Small job: the foot at the bottom of a quadcopter's landing leg. The leg is a tube, 16 mm outside and 14 mm inside, leaning 22 degrees from vertical. Taking the centre of its lower end as datum, the ground is 13.9 mm straight below. A 3.2 mm hole goes through both walls, 8 mm up the tube.

The foot must go on and come off by hand, yet stay put when the aircraft lifts out of grass. No separate fasteners, please. A hard landing presses 55 N through it, and the ground may be uneven, so contact shouldn't depend on one exact angle. Volume is 800 yearly.

A round end answers the uneven ground: a dome of 10.25 mm radius touches in the same way at any lean. The foot is 30 mm long and covers almost 16 mm of tube in a 16.2 mm bore.

Two barbs, standing 0.3 mm into the tube's cross hole, hold it. To let them pass, the cup must go oval. Its wall is therefore only 1.2 mm thick between ribs: four narrow ribs centre the tube and two wider ones carry the barbs. A twist rides the barbs out again.

ABS has enough give for this, and printing makes the inner relief without a mould. The foot prints mouth down. Its inner roof is a cone of about 45 degrees, so it needs no support. A narrow ledge at the cone's foot stops the tube.

The part in OpenSCAD (millimetres):

```openscad
// Foot. The dome's centre is the origin; the mouth looks down.

$fn = 96;

BELLY_Z = 114;
TUBE_D = 16;
LEG_SPLAY = 22;
LEG_TUBE_L = 100;
LEG_SEAT = 8;
SLEEVE_D = 20.5;
LEG_BOLT_AT = 16;
LEG_LEAD_IN = 0.5;
FOOT_L = 30;
FOOT_PLAY = 0.2;
FOOT_LEDGE = 0.3;
FOOT_WALL = 1.2;  // the thin cup goes oval between four ribs to let the barbs pass
FOOT_RIB_W = 2;
LEG_TUBE_HOLE = LEG_BOLT_AT - LEG_SEAT;
BARB_H = 0.3;  // two half domes catch in the tube's lower hole, and a twist frees them
BARB_R = 2.2;
BARB_AT = 0.9;
LEG_L = (BELLY_Z - SLEEVE_D / 2) / cos(LEG_SPLAY);  // to the centre of the foot's dome
FOOT_SEAT = LEG_L - LEG_SEAT - LEG_TUBE_L;

r = SLEEVE_D / 2;
bore = (TUBE_D + FOOT_PLAY) / 2;
mouth = r - FOOT_L;
inside = r - FOOT_WALL;
eps = 0.01;

module relief() {
    difference() {
        rotate_extrude()
            polygon([
                [0, mouth - eps],
                [inside, mouth - eps],
                [inside, bore - inside - FOOT_SEAT],
                [bore, -FOOT_SEAT],
                [0, -FOOT_SEAT - eps]
            ]);
        for (a = [45, 135])
            rotate([0, 0, a])
                cube([SLEEVE_D, FOOT_RIB_W, 2 * FOOT_L], center = true);
        cube([2 * FOOT_RIB_W, SLEEVE_D, 2 * FOOT_L], center = true);  // the barbs' own ribs
    }
}

module cup() {
    rotate_extrude()
        polygon(concat(
            [
                [0, bore - FOOT_SEAT],
                [bore - FOOT_LEDGE, -FOOT_SEAT],
                [bore, -FOOT_SEAT],
                [bore, mouth + LEG_LEAD_IN],
                [bore + LEG_LEAD_IN, mouth],
                [r, mouth]
            ],
            [for (a = [0 : 360 / $fn : 90]) r * [cos(a), sin(a)]]
        ));
}

// Half a spherical cap, its top at the origin
module barb() {
    rotate_extrude(angle = 180)
        polygon(concat(
            [[0, BARB_R * sin(35) - BARB_R]],
            [for (a = [35 : 5 : 90]) [BARB_R * cos(a), BARB_R * sin(a) - BARB_R]]
        ));
}

module foot() {
    difference() {
        cup();
        relief();
    }
    for (a = [0, 180])
        rotate([0, 0, a])
            translate([0, BARB_H - TUBE_D / 2, BARB_AT - FOOT_SEAT - LEG_TUBE_HOLE])
                rotate([-90, 0, 0])
                    barb();
}

foot();
```
